Liquid nitrogen from a hall's store goes up to a raised tank. Design the lowest length of that line, between the riser and the fill valve.

- Datum: the riser's lower end, a 60.3 x 3 tube pointing straight down.
- The valve's weld end, also 60.3 x 3, lies 2286 lower, 450 to the right and 300 to the back, and faces the datum's side along the front-to-back line.
- The valve weighs 26 kg and its middle is 150 beyond its weld end. It hangs on this line and isn't fixed to the floor, so it follows as the pipework shrinks.
- The tank's steelwork guides the line: a level plate of 10, its top 400 below the datum, has a hole of 62.3 in which the upright tube slides as it shrinks.
- Flow: up to 1000 l/h at 3 bar at most, -196 °C.
- The line will be lagged on site, so hidden joints are unwelcome.
- One a year.

Both neighbours are 60.3 x 3, so this is the same tube in 304L, which stays tough at -196 °C. The bore of 54.3 is generous: 1000 l/h run at only 0.12 m/s.

I bend it in one piece over a mandrel, with two right-angle bends: down 2286, right 450, back 300. Made from elbows it would have four more seams under the lagging; bent, it has only the two at its ends. The radius is 150, about 2.5 diameters. That leaves 150 of straight tube between the bends and 150 before the valve, enough for the bender's clamp and for squaring the end.

The valve's weight hangs 636 from the upright leg, measured level. That is 26 x 9.81 x 0.636 = 162 N m, and on this section (7370 mm3) it makes 22 MPa. The guide steadies the upright leg against this moment, and the leg is straight where it passes through. So the line carries its valve without a stand, which would only hold it fast as it shrinks.

CAD program (build123d, mm):

```python
"""Fill line."""

import math
from collections import namedtuple
from build123d import *

AXIS_Z = 3050
FEED_Z = 2136
CORE_D, CORE_WALL = 60.3, 3
TOWER_Y = 9000
FILL_X = -5005
FILL_Y = TOWER_Y + 500
FILL_SEAM = 3200
CORE_R = 150
STAINLESS = "stainless steel 304L"
BRIGHT = "stainless"
X, Y, Z = Vector(1, 0, 0), Vector(0, 1, 0), Vector(0, 0, 1)
ORIGIN = (0, 0, 0)
STANDING = (Align.CENTER, Align.CENTER, Align.MIN)
PIECES = {}


def listed(entry):
    def note(make):
        folder = make.__name__.removeprefix("make_")
        PIECES[folder.replace("_", " ").capitalize()] = entry if "bought" in entry else {"folder": folder, **entry}
        return make

    return note


def made(material, finish, **more):
    return listed({"material": material, "finish": finish, **more})


def at(origin, z=Z, x=None):
    """The place of a piece whose own z and x point these ways."""
    z = Vector(z).normalized()
    return Location(Plane(origin, x_dir=x or (X if abs(z.X) < 1e-9 else Y if abs(z.Y) < 1e-9 else Z), z_dir=z))


def boss(starts, way, d, length, mode=Mode.ADD):
    with Locations(*[at(p, way) for p in starts]):
        Cylinder(d / 2, length, align=STANDING, mode=mode)


def drill(starts, way, d, deep):
    boss(starts, way, d, deep, Mode.SUBTRACT)


def branch_hole(d):
    """The next stock drill."""
    return math.ceil(2 * d) / 2


def led_along(face, points, r):
    """The straights and bends that a section makes along a route."""
    ways = [(b - a).normalized() for a, b in zip(points, points[1:])]
    here, lengths = points[0], []
    for corner, way, onward in zip(points[1:], ways, ways[1:] + ways[-1:]):
        angle = way.get_angle(onward)
        lead = r * math.tan(math.radians(angle / 2))
        feed = corner - way * lead - here
        lengths.append(Solid.extrude(face, feed))
        face, here = face.translate(feed), corner + onward * lead
        if angle > 1:
            normal = way.cross(onward).normalized()
            axis = Axis(corner - way * lead + normal.cross(way) * r, normal)
            lengths.append(Solid.revolve(face, angle, axis))
            face = face.rotate(axis, angle)
    return lengths


Pipe = namedtuple("Pipe", "route d wall r taps square", defaults=((), False))


def bent_tube(route, d, wall, r, taps=(), square=False):
    """A tube bent along a route, with its origin at the start; taps (point, way, d) are holes for branches."""
    start = Vector(route[0])
    points = [Vector(p) - start for p in route]
    with BuildSketch(Plane(at(ORIGIN, points[1]))) as ring:
        for size, mode in ((d, Mode.ADD), (d - 2 * wall, Mode.SUBTRACT)):
            Rectangle(size, size, mode=mode) if square else Circle(size / 2, mode=mode)
    with BuildPart() as piece:
        add(led_along(ring.sketch.face(), points, r))
        for point, way, size in taps:
            drill([Vector(point) - start], way, branch_hole(size), d)
    return piece.part


LOW_FEED = AXIS_Z - FEED_Z
FILL = [(FILL_X, FILL_Y, FILL_SEAM), (FILL_X, FILL_Y, LOW_FEED), (FILL_X + 450, FILL_Y, LOW_FEED), (FILL_X + 450, FILL_Y + 300, LOW_FEED)]
FILL_PIPE = Pipe(FILL, CORE_D, CORE_WALL, CORE_R)


@made(STAINLESS, BRIGHT)
def make_fill_line():
    return bent_tube(*FILL_PIPE)


result = make_fill_line()
```
